On the perforated front panel of a UPS cabinet, a badge marks the product toward the aisle. Measured from the panel's middle and from the ground, the panel is left unpunched for it over x ±59.5 mm from z 1217.5 up to the fascia at z 1360, while the air holes on both sides end at z 1317.5; the badge may cover none of them, since the cooling air enters there. It carries no load, but must stay on a painted steel face in dusty rooms of up to 40 °C where pipes sometimes drip, and 800 are needed a year.

Nothing pulls on the badge but its own weight, about 95 × 88.5 × 2 mm × 0.0012 g/mm³ = 20 g, and 84 cm² of adhesive hold that easily. So it is cut from self-adhesive polycarbonate sheet, 2 mm thick, and the panel needs no holes for it. Polycarbonate neither rusts under drips nor softens at 40 °C.

At 95 mm wide it leaves 12 mm to the air holes on each side. Its top edge, at z 1319, lies 1.5 mm above the top of the hole field, so the two read as one line. The left side is 80 mm high and the right side 97 mm, and an S-shaped lower edge of two arcs joins them. The longer side ends 4.5 mm above the holes below. A steel-rule die cuts the whole outline in one stroke, so the curve costs no extra work.

The model, in CadQuery:

```python
"""Badge. Origin: the middle of its top edge, on the panel's face (z 1319 from the ground); y points up, z to the viewer."""

import math

import cadquery as cq

BADGE_W = 95
BADGE_LEFT = 80
BADGE_RIGHT = 97
BADGE_T = 2


def around(middle, length):
    return (middle - length / 2, middle + length / 2)


left, right = around(0, BADGE_W)
middle = (0, -(BADGE_LEFT + BADGE_RIGHT) / 2)

# The lower edge is an S of two equal arcs, level at both sides
run = BADGE_W / 2
drop = (BADGE_RIGHT - BADGE_LEFT) / 2
radius = (run**2 + drop**2) / (2 * drop)
half_angle = math.atan2(drop, run)
on_arc = (
    left + radius * math.sin(half_angle),
    -BADGE_LEFT - radius * (1 - math.cos(half_angle)),
)

result = (
    cq.Workplane("XY")
    .moveTo(right, -BADGE_RIGHT)
    .lineTo(right, 0)
    .lineTo(left, 0)
    .lineTo(left, -BADGE_LEFT)
    .threePointArc(on_arc, middle)
    .tangentArcPoint((right, -BADGE_RIGHT), relative=False)
    .close()
    .extrude(BADGE_T)
)
```
